An air cylinder raises the splash cup of a wafer-washing station by 80 mm, and this part carries its force from the piston rod to the cup's carrier plate, which two other rods guide. With the cup down, and heights taken from the cylinder's upper shoulder, the piston rod's M8 thread stands free from 30 to 44 mm, a lock nut 13 mm across flats ends at 30 mm, and the carrier's flat underside is at 207 mm on the same axis, where an M5 screw through the carrier reaches 6 mm below it. At 0.6 MPa the cylinder, with a 20 mm bore and an 8 mm piston rod, pushes with 188 N and pulls with 158 N; pure water may drip on the part, and 80 a year are wanted.

The distance from lock nut to carrier fixes the length: 207 - 30 = 177 mm. Almost everything else can stay as the bar is delivered, so this is a sawn length of bright 16 mm bar, faced and tapped at both ends. But a bar that is round all over gives a spanner no hold while the lock nut is tightened against it, so two flats 14 mm across are milled on it, from 25 to 35 mm above its foot. There they clear the M8 hole and leave room for the other spanner on the nut. 316 stands the dripping water with no more than passivation.

The load hardly matters. The weakest section is the chamfered foot round the M8 thread, where 188 N on 104 mm² gives 1.8 MPa. The 16 mm diameter is there for the ends: it leaves 4 mm of wall round the M8 thread, and a foot that is still 14 mm across inside its 1 mm chamfer, so the 13 mm nut bears all round.

The M8 hole is 18 mm deep for 14 mm of thread, so the foot meets the lock nut before the piston rod meets the bottom. An M5 hole in the top takes a screw through the carrier, which holds the 158 N pull when the cup is driven down.

CAD program (build123d, mm):

```python
"""Cup push rod. It hangs from z = 0, the carrier's underside, which is 207 above the cylinder's shoulder."""

from build123d import *

Z = Vector(0, 0, 1)
ADD, CUT = Mode.ADD, Mode.SUBTRACT
DECK_Z = 915
CARRIER_Z = 1122
PUSH_ROD_RISE = 30


def rods(d, starts, way, length, mode=ADD):
    with Locations(*(Location(Plane(p, z_dir=way)) for p in starts)):
        Cylinder(d / 2, length, align=(Align.CENTER, Align.CENTER, Align.MIN), mode=mode)


def disc(d, z0, z1, mode=ADD, at=(0, 0)):
    rods(d, [(*at, z0)], Z, z1 - z0, mode)


def outline(plane, corners):
    """A sketch through corners (u, v), or (u, v, radius) where it is rounded."""
    with BuildSketch(plane) as shape:
        turn = sum(a[0] * b[1] - a[1] * b[0] for a, b in zip(corners, [*corners[1:], corners[0]]))
        Polygon(*(c[:2] for c in (corners if turn > 0 else corners[::-1])), align=None)
        for radius in sorted({c[2] for c in corners if len(c) > 2 and c[2]}):
            fillet([shape.vertices().sort_by_distance((c[0], c[1], 0))[0] for c in corners if c[2:] == (radius,)], radius)
    return shape.sketch


def turned(profile, mode=ADD):
    """A profile of (radius, z) revolved about z."""
    revolve(outline(Plane.XZ, profile), Axis.Z, mode=mode)


d = 16
length = CARRIER_Z - DECK_Z - PUSH_ROD_RISE
socket = 8
flats = 14  # across, for the spanner that holds the rod against its lock nut

with BuildPart() as bar:
    turned([(0, -length), (d / 2 - 1, -length), (d / 2, 1 - length), (d / 2, 0), (0, 0)])
    disc(5, -14, 0, CUT)
    if socket:
        disc(socket, -length, 18 - length, CUT)
    with Locations((-d, 0, 25 - length), (d, 0, 25 - length)):
        Box(2 * d - flats, d, 10, align=(Align.CENTER, Align.CENTER, Align.MIN), mode=CUT)

result = bar.part
```
